We need the dark front pane of a small home robot's face, 30,000 a year. Datum: centre of its front surface, x across, y up, z forward.

A trim ring lies 0.3 mm in front. Its oval opening is 37.4 wide and 35.2 high, and the recess behind it is 39.2 by 37.0. The plate that carries the pane starts at z -1.5.

Through the pane come a lens collar, 13.6 across at (0, 6.6), and a light guide, 2.0 across at (0, 15.5). Sound reaches a microphone at (6.9, -11.8). Infrared lamps shine from behind at (±12, 3.5). A range sensor at (0, -11.8) tolerates less than 1.4 mm of material.

A milky polycarbonate light plate, 19.6 x 7 x 1, lies at (0, -4.7) from z -1 to -2. Its seven dots and four bars, 0.8 wide, must show flush in front. The electronics must not be seen. Paws will scratch at it.

The pane has to look black and still pass infrared, so it is black infrared-clear polycarbonate, which also takes knocks, though claws will leave fine scratches. It is moulded over the light plate. Both are polycarbonate, so they bond, and the marks come out flush with no gaps for dirt.

The oval is 38.6 by 36.4 mm. It reaches 0.6 mm behind the ring all round, which hides its edge, and leaves 0.3 mm of play in the recess. It is 1.5 mm thick, to fill the space to the carrier.

The lens hole is 13.8 mm and the light guide's 2.1 mm, both slightly wider toward the front for draft. A 1.1 mm pin hole lets sound in. At the range sensor a round recess, 6 mm across and 0.3 deep, leaves 1.2 mm of material. The narrowest strips between the marks are 0.75 mm wide and 1 mm deep, enough for the melt to close round them.

CAD program (CadQuery, mm):

```python
"""Face window. The second shot, over the diffuser. The range sensor looks through it at a shallow round recess."""

import math
import cadquery as cq

FACE_A, FACE_B, PANE_T, PANE_LAP = 18.7, 17.6, 1.5, 0.6  # the ring's opening, and how far the window reaches behind it
LENS_AT = (0, 6.6)
BEZEL_D = 13.6
DOT_AT = (0, 15.5)
DOT_D = 2.0
MIC_AT = (6.9, -11.8)
PINHOLE_D = 1.1
RANGER_AT, RANGER_D, RANGER_SINK = (0, -11.8), 6.0, 0.3
WAVE_AT, WAVE_W = (0, -4.7), 0.8  # the marks are slim, so that the window flows between them
WAVE_MARKS = [(0, 0), (1.55, 0), (3.1, 5.6), (4.95, 3.8), (6.5, 0), (8.05, 0)]  # from the middle, and height; 0 is a dot
DIFFUSER, DIFFUSER_Z = (19.6, 7.0, 1.0), -1.0


def peg(at, d, root, tip, draft):
    """A round boss or core pin along z: d across at its tip, and wider toward its root."""
    wide = d / 2 + abs(tip - root) * math.tan(math.radians(draft))
    return (
        cq.Workplane("XZ")
        .polyline([(0, root), (wide, root), (d / 2, tip), (0, tip)])
        .close()
        .revolve(360, (0, 0), (0, 1))
        .translate((*at, 0))
    )


def waveform():
    """The seven dots and four bars that light up as the robot speaks."""
    marks = cq.Workplane("XY")
    for x, height in WAVE_MARKS:
        marks = marks.pushPoints([(u, WAVE_AT[1]) for u in sorted({x, -x})])
        marks = marks.slot2D(height, WAVE_W, 90) if height else marks.circle(WAVE_W / 2)
    return marks


def make_waveform_diffuser():
    return (
        cq.Workplane("XY", origin=(*WAVE_AT, DIFFUSER_Z - DIFFUSER[2]))
        .box(*DIFFUSER, centered=(True, True, False))
        .edges("|Z")
        .fillet(1)
        .union(waveform().extrude(DIFFUSER_Z))
    )


window = (
    cq.Workplane("XY", origin=(0, 0, -PANE_T))
    .ellipse(FACE_A + PANE_LAP, FACE_B + PANE_LAP)
    .workplane(offset=PANE_T)
    .ellipse(FACE_A + PANE_LAP - 0.05, FACE_B + PANE_LAP - 0.05)
    .loft(ruled=True)
)
for at, d in ((LENS_AT, BEZEL_D + 0.2), (DOT_AT, DOT_D + 0.1), (MIC_AT, PINHOLE_D)):
    window = window.cut(peg(at, d, 0.5, -PANE_T - 0.5, 1))
window = window.cut(peg(RANGER_AT, RANGER_D, 0.5, -RANGER_SINK, 10)).cut(make_waveform_diffuser())

result = window
```
